Two of these per machine, 400 a year, hold the fixed end of a linear actuator that lifts a patient from sitting to standing.

Take the actuator's pin as datum. The pin is 10 mm in diameter and the actuator's eye is 14 mm wide, with one piece on each side of it. A vertical steel plate stands 27 mm in front of the pin. The underside of a steel beam, 35 mm wide, runs 47.5 mm above it. Both belong to the same welded bracket.

The actuator leaves to the rear, nearly level, and tilts by a few degrees. Its gear case begins 26 mm behind the pin and reaches 28 mm above the pin's height. It can push or pull 10 kN, shared by the pair. Use is indoors.

Each piece takes 5 kN. In 5 mm S235 plate the pin bears with 5,000 / (10 × 5) = 100 MPa, so a plain laser-cut hole of 10.2 mm is enough, without a boss.

Steel stands on two sides of the pin, so I weld along both. The front edge meets the plate and the top edge meets the beam's underside for 51 mm. The push goes into the plate 27 mm away, and the weld on the beam stops the piece from turning.

The rear edge slopes from 24 mm behind the pin at the beam to 14 mm at the bottom. At the height of the gear case's top it is 21 mm behind the pin, about 4 mm short of the case when the actuator tilts up. At least 11 mm of steel remains behind the hole for when the actuator pulls. The lower rear corner has a 14 mm radius.

The model, in build123d:

```python
"""Seat lug."""

from build123d import *

PLATE = 5
SLAB = 8
GUARD_TUBE = (45, 35, 2)
BEAM_TUBE = (35, 35, 2)
PIN_PLAY = 0.2
GUARD_X = -292.5
SEAT_Z = 555
BEAM_FRONT = GUARD_X + GUARD_TUBE[1] / 2 + SLAB
SEAT_PIN = (-240, 490)
CUT = Mode.SUBTRACT


def outline(*corners):
    """A polygon whose corners (x, y, radius) are rounded."""
    with BuildSketch() as shape:
        with BuildLine():
            Polyline(*[c[:2] for c in corners], close=True)
        make_face()
        for x, y, *radius in corners:
            if radius:
                fillet(shape.vertices().sort_by_distance((x, y, 0))[0], radius[0])
    return shape.sketch


def punch(points, d):
    with Locations(*points):
        Circle(d / 2, mode=CUT)


front, top = BEAM_FRONT - SEAT_PIN[0], SEAT_Z - BEAM_TUBE[1] / 2 - SEAT_PIN[1]
with BuildPart() as piece:
    with BuildSketch():
        add(outline((front, -18), (14, -18, 14), (24, top), (front, top)))
        punch([(0, 0)], 10 + PIN_PLAY)
    extrude(amount=PLATE / 2, both=True)

result = piece.part
```
